Please design the holder for an encoder magnet. The magnet is a disc, 6 mm across and 2.5 mm thick, magnetised across its diameter, and it will be glued in. It turns on the wheel's axis in front of a fixed sensor, at up to 360 rpm, so it must stay central.

The holder is pressed into a steel shield cup with a bore of 26 mm and sits on the cup's flat floor. Taking that floor as zero, the magnet's front face must stand at 3.3 mm, and its back must not touch the steel. There is no load beyond the press fit. The space is sealed but gets warm. Quantity is 30,000 a year.

The holder must not carry magnetic flux, or it would short the magnet to the cup around it. Aluminium 6061 is non-magnetic and takes a press fit without creeping when warm, as a plastic could.

It is a plain disc turned from bar, 3 mm thick. Its outside is 26.04 mm, 0.02 mm of interference a side, with a 0.5 mm chamfer to start it in the cup. The magnet's pocket is 6.1 mm across, leaving a 0.05 mm bond line, and 2.2 mm deep. That puts the magnet's face 0.3 mm proud, at the 3.3 mm asked for, and leaves 0.8 mm of aluminium between its back and the steel.

A 1 mm hole through the middle of the pocket's floor is a vent. The cup is closed, and without the hole the press fit would shut in about 6.5 mm of air ahead of the holder; squeezed to 0.5 mm without leaking, that air would push back with some 650 N and could keep the holder off the floor, and the magnet's face beyond 3.3 mm. So the holder is pressed in before the magnet is glued, with a hollow punch that leaves the pocket open; the magnet's glue closes the hole afterwards.

The part in build123d (millimetres):

```python
"""Magnet bush, z = 0 on the cup's floor; the magnet's pocket opens toward -z."""

from types import SimpleNamespace as Sizes
from build123d import *

PRESS = 0.02  # interference, a side
GLUE = 0.05  # bond line
LEAD_IN = 0.5
CUP = Sizes(r=14, t=1, l=8.3, floor=11.3)  # the steel shield cup: r outside, t its wall; l and floor are not used here
BUSH_T, TARGET_D, TARGET_T, TARGET_PROUD = 3, 6, 2.5, 0.3
VENT_D = 1  # lets the air out of the closed cup during pressing; the magnet's glue closes it


def outline(points, plane=Plane.XZ):
    """A closed outline; a third number rounds that corner."""
    with BuildSketch(plane) as sketch:
        Polygon(*[p[:2] for p in points], align=None)
        for u, v, radius in (p for p in points if len(p) == 3):
            fillet(sketch.vertices().sort_by_distance((u, v, 0))[0], radius)
    return sketch.sketch


def bush_lines():
    r, hole, floor = CUP.r - CUP.t + PRESS, TARGET_D / 2 + GLUE, TARGET_T - TARGET_PROUD - BUSH_T
    return Sizes(outside=[(r, -BUSH_T), (r, -LEAD_IN), (r - LEAD_IN, 0)], inside=[(hole, floor), (hole, -BUSH_T)])


lines = bush_lines()
with BuildPart() as part:
    revolve(outline([*lines.outside, (VENT_D / 2, 0), (VENT_D / 2, lines.inside[0][1]), *lines.inside]), Axis.Z)

result = part.part
```
